Each pole of a power switch has two parallel copper blades that pinch a fixed conductor 23 mm wide. Near their free ends something must tie the pair together, anchor their springs and stop them closing fully once they leave the conductor.

- Blades: 4 mm thick, 23 mm between inner faces when closed on the conductor, each with a 4.1 mm hole.
- Outside each blade lies the end of a leaf spring with a 4.3 mm hole. Its outer face must be held 1.35 mm from the blade's, against 95 N.
- Off the conductor, each blade may move inward by 0.5 mm and no more.
- The chamber is 40 mm wide. Blades, springs and pin are riveted together first, then threaded through a tunnel 36 mm wide in the crossbar that swings them.
- The joint is never opened again. Hot gas passes nearby.
- Quantity: 80,000 a year.

The job needs a spacer and two retaining ends at fixed distances, so one stepped pin does it all. The middle is 6 mm in diameter and 22 mm long: 23 mm less 0.5 mm of blade movement at each side. Its shoulders catch the blades around their 4.1 mm holes.

The ends are 4 mm in diameter. Each runs 5.85 mm through the blade's travel, the blade and the spring, then finishes in a riveted head 5.6 mm across. That sets 33.7 mm between heads and so fixes the spring's preload. Pulling 95 N over 12.6 mm² is only 7.5 MPa, so strength doesn't decide the diameter. Over the heads it measures 35.3 mm, inside the chamber, and passes the crossbar's tunnel with 0.35 mm to spare at each side.

Stainless 304 resists the gas without plating and is soft enough to rivet. Cold heading forms both steps from wire without chips. Squeezing the ends from 6 mm down to 4 mm takes away 56% of their section and hardens them, so the blanks are annealed before riveting.

The part in build123d (millimetres):

```python
"""Contact pin."""

import math
from contextlib import contextmanager
from build123d import *

DRAFT = 0.6
TONGUE_W = 23
PIVOT_D = 4
BLADE_T = 4
CONTACT_PIN_AT, SPACER_D, WIPE = (39, -9), 6, 0.5
LEAF_T = 0.8
LEAF_FLAT = 4
LEAF_BEND = 1.5
RIVET_D, RIVET_H = 1.4, 0.2  # a rivet head, in diameters of its shank


def turned(point, angle):
    return tuple(Vector(point).rotate(Axis.Z, angle))[:2]


def polar(r, angle):
    return turned((r, 0), angle)


LEAF_SPAN = math.hypot(*CONTACT_PIN_AT)
LEAF_H = LEAF_T + polar((LEAF_SPAN - LEAF_FLAT + RIVET_D * PIVOT_D) / 2, LEAF_BEND)[1]  # from a blade to the rivet heads
CONTACT_PIN = [(PIVOT_D, BLADE_T + LEAF_H + WIPE), (SPACER_D, TONGUE_W - 2 * WIPE), (PIVOT_D, BLADE_T + LEAF_H + WIPE)]


@contextmanager
def layer(start, end, mode=Mode.ADD, draft=DRAFT, plane=Plane.XY):
    """Sketch at start and extrude to end, narrowing by the draft."""
    with BuildSketch(plane.offset(start), mode=Mode.PRIVATE) as sketch:
        yield sketch
    way = plane.z_dir * (end - start)
    solids = [Solid.extrude(face, way) for face in sketch.sketch.faces()]
    if draft:
        neutral = Plane(plane.offset(start).origin, z_dir=way)
        solids = [s.draft(s.faces().filter_by(plane, reverse=True), neutral, draft) for s in solids]
    add(solids, mode=mode)


def straight(start, end, mode=Mode.ADD, plane=Plane.XY):
    return layer(start, end, mode, 0, plane)


def discs(d, *places, mode=Mode.ADD):
    with Locations(*(places or [(0, 0)])):
        Circle(d / 2, mode=mode)


steps = CONTACT_PIN
rivets = (0, -1)

with BuildPart() as pin:
    z = 0
    for d, length in steps:
        with straight(z, z + length):
            discs(d)
        z += length
    for end in rivets:
        d = steps[end][0]
        with straight(*((z, z + RIVET_H * d) if end else (0, -RIVET_H * d))):
            discs(RIVET_D * d)

result = pin.part
```
